Datum: the centre of a drone's flat roof, y forward.
- Raises a spinning lidar above the roof and shelters two units beneath it. All lift off together.
- Lidar: 78 mm base, M3 threads at (±20, ±20), 2 mm dowels at x = ±26. After removal it must return to within half a degree of straight.
- Roof, 102 x 104 mm: M3 threads at (±42.5, ±42.5) and a 76 mm square hatch with a rim 80 mm across and 4 mm high. Four tongues, 30 mm long, have outer faces 46.2 mm from the centre; the front one has a 4.6 mm gap.
- Hanging inside: an inertial unit 14 mm deep, holes at (±11, 1.5) and (±11, 34.5), and an interface 16 mm deep, holes at (-36, -24) and (28, -24). A supply lead enters the interface from the right.
- Load: 170 N down on landing.
- Dripping water; 50 a year.

An upturned box, printed in PA12 and painted, gives the platform, the shelter and all the bosses in one piece without tooling.

It is 98 mm square and 30 mm high. The 4 mm top, 4 mm bosses and 16 mm interface use 24 mm, and the plugs below can reach into the hatch. The 2.5 mm walls drop over the tongues with 0.3 mm of play. A 4 mm rib fits only the gap in the front tongue, so the pedestal can't go on turned.

If two walls carry the top, 85 N x 26.5 mm across the lidar's holes gives about 9 MPa, low for PA12. One dowel has a round hole and the other a slot, so they can't bind. If both were 2.3 mm wide, 0.3 mm of play over 52 mm would let the lidar turn by 0.33 degrees on the pedestal. The corner screws, 60 mm from the centre with 0.2 mm of play to each side, let the pedestal turn by another 0.19 degrees on the roof. The lidar could then stand 0.52 degrees off straight, 0.02 too much. Only the slot is therefore 2.3 mm wide; the round hole is printed at 1.8 mm and reamed to 2.1 mm after painting: 0.2 mm over 52 mm is 0.22 degrees, and 0.41 in all.

The corner screws go in from above, outside the lidar's base, with their heads sunk 3.5 mm. The lidar therefore stays on when the pedestal comes off. An 11 mm hole in the right wall passes the supply lead.

The model, in FreeCAD:

```python
"""Pedestal."""

import FreeCAD as App
import Part
from FreeCAD import Vector

M3_CLEAR = 3.4
INSERT_D = 4
INSERT_HOLE_L = 7
BOSS_D = 9
GROMMET_HOLE = 11
PRINT_PLAY = 0.3
WALL, CORNER_R = 2.5, 4
ROOF_Z = 228
RIM_T = 2
RIB_W = 4
PEDESTAL_W, PEDESTAL_H, PEDESTAL_TOP, UNIT_BOSS_H = 98, 30, 4, 4
HEAD_BORE_D, HEAD_BORE_L = 6.5, 3.5
LIDAR_Z = ROOF_Z + PEDESTAL_H
HANG_Z = LIDAR_Z - PEDESTAL_TOP - UNIT_BOSS_H
DOWEL_D = 2
DOWEL_SLIP = 2.1  # the round hole as reamed; it is printed at 1.8
DOWEL_XS = (-26, 26)
IMU_Y = 18
INTERFACE_AT = (-4, -24)
INTERFACE_FEED_Z = -11


def corners(x, y):
    return [(x, y), (-x, y), (-x, -y), (x, -y)]


def shifted(points, x, y):
    return [(u + x, v + y) for u, v in points]


PEDESTAL_HOLES = corners(42.5, 42.5)
LIDAR_HOLES = corners(20, 20)
IMU_HOLES = corners(11, 16.5)
INTERFACE_HOLES = [(-32, 0), (32, 0)]
UNIT_HOLES = shifted(IMU_HOLES, 0, IMU_Y) + shifted(INTERFACE_HOLES, *INTERFACE_AT)


def at(points, z):
    return [Vector(x, y, z) for x, y in points]


ceiling = PEDESTAL_H - PEDESTAL_TOP
half = PEDESTAL_W / 2
part = Part.makeBox(PEDESTAL_W, PEDESTAL_W, PEDESTAL_H, Vector(-half, -half, 0))
part = part.makeFillet(CORNER_R, [e for e in part.Edges if abs(e.CenterOfMass.z - PEDESTAL_H / 2) < 0.01])
part = part.makeFillet(1.5, [e for e in part.Edges if e.CenterOfMass.z > PEDESTAL_H - 0.01])

inner = half - WALL
cavity = Part.makeBox(2 * inner, 2 * inner, ceiling, Vector(-inner, -inner, 0))
post_w = BOSS_D + 4
post_at = (PEDESTAL_W - BOSS_D) / 2 - post_w / 2
post = Part.makeBox(post_w, post_w, ceiling, Vector(post_at, post_at, 0))
post = post.makeFillet(
    BOSS_D / 2,
    [e for e in post.Edges if e.CenterOfMass.x + e.CenterOfMass.y < 2 * post_at + 0.01],
)
posts = [post.rotated(Vector(0, 0, 0), Vector(0, 0, 1), a) for a in (0, 90, 180, 270)]  # corner posts
# the rib by which it seats one way only
rib = Part.makeBox(RIB_W, 2 * RIM_T, ceiling, Vector(-RIB_W / 2, inner - RIM_T, 0))
part = part.cut(cavity.cut(posts + [rib]))

part = part.multiFuse([Part.makeCylinder(BOSS_D / 2 - 0.5, UNIT_BOSS_H, p) for p in at(UNIT_HOLES, ceiling - UNIT_BOSS_H)])
part = part.removeSplitter()

holes = []
for p in at(PEDESTAL_HOLES, 0):  # screwed from above, so that the lidar's unit lifts off alone
    holes.append(Part.makeCylinder(M3_CLEAR / 2, PEDESTAL_H, p))
for p in at(PEDESTAL_HOLES, PEDESTAL_H - HEAD_BORE_L):
    holes.append(Part.makeCylinder(HEAD_BORE_D / 2, HEAD_BORE_L, p))
for p in at(UNIT_HOLES, ceiling - UNIT_BOSS_H):
    holes.append(Part.makeCylinder(INSERT_D / 2, INSERT_HOLE_L - 0.5, p))
for p in at(LIDAR_HOLES, 0):
    holes.append(Part.makeCylinder(M3_CLEAR / 2, PEDESTAL_H, p))

# a hole and a slot for the lidar's dowels
holes.append(Part.makeCylinder(DOWEL_SLIP / 2, PEDESTAL_TOP, Vector(DOWEL_XS[0], 0, ceiling)))
r = (DOWEL_D + PRINT_PLAY) / 2
x1, x2 = DOWEL_XS[1] - 0.5, DOWEL_XS[1] + 0.5
slot = Part.Wire([
    Part.LineSegment(Vector(x1, -r, ceiling), Vector(x2, -r, ceiling)).toShape(),
    Part.Arc(Vector(x2, -r, ceiling), Vector(x2 + r, 0, ceiling), Vector(x2, r, ceiling)).toShape(),
    Part.LineSegment(Vector(x2, r, ceiling), Vector(x1, r, ceiling)).toShape(),
    Part.Arc(Vector(x1, r, ceiling), Vector(x1 - r, 0, ceiling), Vector(x1, -r, ceiling)).toShape(),
])
holes.append(Part.Face(slot).extrude(Vector(0, 0, PEDESTAL_TOP)))

# for the supply lead
feed = Vector(inner, INTERFACE_AT[1], HANG_Z + INTERFACE_FEED_Z - ROOF_Z)
holes.append(Part.makeCylinder(GROMMET_HOLE / 2, WALL, feed, Vector(1, 0, 0)))

result = part.cut(holes).removeSplitter()
Part.show(result)
```
